- Lets a robot swivel a full circle before it stops: the turning dog pushes this part along a curved rail until it reaches the end.
- Datum: the surface it slides on, and the swivel axis.
- Rail: a way 56 mm wide and 50.5 high on radius 298, with a 44 mm slot through its roof; the roof's top is at 65.
- Rubber bumper: bore 39, outside 72, at heights 68 to 110, radius 298. The dog pushes on it.
- Two crush tubes, 35 mm across, each on an M8 screw at height 25. Their seats are parallel to the radii at ±20° and 40 mm inside them; the screws stand 296 mm out along these seats.
- Load: 120 kN along the rail in an overrun.
- Must not jam; dry, dusty; 1,200 a year.

The push comes at height 89, while the shoe's middle is at 25. That 64 mm lever tries to tip the shoe and lock it. The shoe is 128 mm long on its curve, so only a friction coefficient of about 128 / (2 × 64) = 1 would jam it. A PTFE-filled paint keeps friction far below that.

The shoe is 55 mm wide and 50 high, with 0.5 mm of play at each side and above. A 42 mm ridge fills the roof's slot up to height 65. From it a 40 mm post rises to 110 and carries the stretched-on bumper.

At the post's root the load gives 120,000 × 24 / 6,283 = 458 MPa. That calls for quenched and tempered 42CrMo4. Shoe, ridge and post are milled from one bar, since a joint would fall at the most loaded section. The end faces are cut square to the tubes, each with an M8 thread 13 mm deep.

The model, in CadQuery:

```python
"""Stop slider. The shoe is 128 long and is pushed 64 over its middle, so that only a friction of 1 would lock it."""

import math
import cadquery as cq

PITCH = 1.25
DRILL_POINT = 140
CRUSH_LENGTH, CRUSH_ANGLE, CRUSH_RADIUS = 80, 20, 296
WAY_RADIUS = 298
BEYOND = -CRUSH_LENGTH / 2
CORNER = 3
SHOE_WIDE, SHOE_TOP = 55, 50
RIDGE_WIDE, RIDGE_TOP = 42, 65
STOP_PIN_D = 40
PIN_BUFFER_LENGTH = 42
SLIDER_BUFFER = RIDGE_TOP + 3
SLIDER_TOP = SLIDER_BUFFER + PIN_BUFFER_LENGTH


def band(wide, height):
    """A piece of the ring along the way, its ends parallel to the radii at CRUSH_ANGLE."""
    inner, outer = WAY_RADIUS - wide / 2, WAY_RADIUS + wide / 2
    c, s = math.cos(math.radians(CRUSH_ANGLE)), math.sin(math.radians(CRUSH_ANGLE))

    def end(radius):
        along = math.sqrt(radius**2 - BEYOND**2)
        return along * c - BEYOND * s, along * s + BEYOND * c

    (xi, yi), (xo, yo) = end(inner), end(outer)
    return (
        cq.Workplane("XY")
        .moveTo(xi, -yi)
        .lineTo(xo, -yo)
        .threePointArc((outer, 0), (xo, yo))
        .lineTo(xi, yi)
        .threePointArc((inner, 0), (xi, -yi))
        .close()
        .extrude(height)
        .edges("|Z")
        .fillet(CORNER)
    )


# Pitch, tap drill and drilled depth of a tapped hole
size, depth = 8, 13
core = round(size - PITCH, 1)
drilled = depth + 2 * PITCH
point_length = core / 2 / math.tan(math.radians(DRILL_POINT / 2))

# The tube's screw, in the end face toward +Y
hole = (
    cq.Workplane("XY", origin=(CRUSH_RADIUS, BEYOND, SHOE_TOP / 2))
    .polyline([
        (0, 0),
        (size / 2, 0),
        (size / 2, -depth),
        (core / 2, -depth),
        (core / 2, -drilled),
        (0, -drilled - point_length),
    ])
    .close()
    .revolve(360, (0, 0), (0, 1))
    .rotate((0, 0, 0), (0, 0, 1), CRUSH_ANGLE)
)

stop_pin = cq.Workplane("XY").center(WAY_RADIUS, 0).circle(STOP_PIN_D / 2).extrude(SLIDER_TOP)

result = (
    band(SHOE_WIDE, SHOE_TOP)
    .union(band(RIDGE_WIDE, RIDGE_TOP))
    .union(stop_pin)
    .cut(hole)
    .cut(hole.mirror("XZ"))
)
```
